Inside a robot's round gripper, one part carries the works: drive above, sliding jaws below. Coordinates are from the gripper's axis, x toward the plate.

Above sit a gearmotor (8 mm pilot, M2 screws at (0, ±8.5)), a barcode reader (M2 at (−29, ±6)) and a circuit board on M2.5 standoffs at (±7, ±25). Below are two guide rails along x = ±14, each with four M2 screws 15 mm apart, and M2 spring posts at (0, ±33). A sensor lead comes up at x = 29 and must be laid in sideways.

The housing has a 71 mm bore, M2.5 posts at (±28, ±15), and 2 mm dowels at (25.5, −20.5) and (−25.5, 20.5). A gripped plate twists each rail with up to 4.3 N m about the vertical. We need 150 a year, and the whole unit should be assembled outside the housing.

The jaws' largest load twists the rails in the plane of the part, where a flat plate is stiffest. So the deck is a 3 mm disc of 5052-H32, laser-cut to 70.6 mm, which leaves 0.2 mm all round in the bore.

At the outer rail screws the twist gives 4,300 x 22.5 / 1,125 = 86 N each. Three millimetres hold 7.5 turns of M2 thread, so rails and spring posts screw straight into the disc, without nuts.

The motor's and reader's screws come from below and are countersunk. The two dowel holes are 2.05 mm and set the jaws' direction. They and the 8.1 mm bore for the motor's pilot are drilled and reamed, not laser-cut: a laser holds only about 0.1 mm either way, and the dowels have 0.05 mm of play, the pilot 0.1 mm; the four holes for the housing's posts have clearance.

A 4 mm slot runs from x = 29 to the rim, so that the sensor's lead is laid in with its plug already on. The disc is tumbled after its holes are countersunk and tapped in a jig.

CAD program (CadQuery, mm):

```python
"""Gripper deck; z = 0 is the top of the gripper's housing, 24 mm above the disc."""

import cadquery as cq

CLEAR = {2: 2.4, 2.5: 2.9, 3: 3.4, 4: 4.5, 5: 5.5, 6: 6.6}
SUNK_HEAD = 2.24  # ISO 10642 head, in thread diameters
GRIP_R = 38
SENSOR_X = 29
GRIP_WALL = 2.5
GRIP_DECK = (-27, -24)
GRIP_POSTS, DECK_DOWELS = ((28, 15), (28, -15), (-28, 15), (-28, -15)), ((25.5, -20.5), (-25.5, 20.5))
JAW_X = 14
JAW_RAIL_PITCH = 15
GEARMOTOR_SCREWS, SCANNER_SCREWS = ((0, 8.5), (0, -8.5)), ((-29, 6), (-29, -6))
SPRING_DECK = (0, -33)
GRIP_BOARD_HOLES = ((7, 25), (7, -25), (-7, 25), (-7, -25))

anchors = [SPRING_DECK, (-SPRING_DECK[0], -SPRING_DECK[1])]
part = (
    cq.Workplane("XY", origin=(0, 0, GRIP_DECK[1]))
    .circle(GRIP_R - GRIP_WALL - 0.2)
    .circle(8.1 / 2)
    .extrude(GRIP_DECK[0] - GRIP_DECK[1])
    .pushPoints(GRIP_POSTS)
    .hole(CLEAR[2.5])
    .pushPoints(DECK_DOWELS)
    .hole(2.05)
    .rarray(2 * JAW_X, JAW_RAIL_PITCH, 2, 4)
    .hole(2)
    .pushPoints(anchors)
    .hole(2)
    .pushPoints(GRIP_BOARD_HOLES)
    .hole(2.5)
)

# Countersunk clearance holes from the lower face to the other side
part = (
    part.faces("<Z")
    .workplane(origin=(0, 0, 0))
    .pushPoints([*GEARMOTOR_SCREWS, *SCANNER_SCREWS])
    .cskHole(CLEAR[2], round(SUNK_HEAD * 2, 1), 90)
)

# the plate sensor's lead is laid in it
lead_slot = (
    cq.Workplane("XY", origin=(0, 0, GRIP_DECK[0]))
    .center((SENSOR_X + GRIP_R) / 2, 0)
    .slot2D(GRIP_R - SENSOR_X + 4, 4)
    .extrude(GRIP_DECK[1] - GRIP_DECK[0])
)

result = part.cut(lead_slot)
```
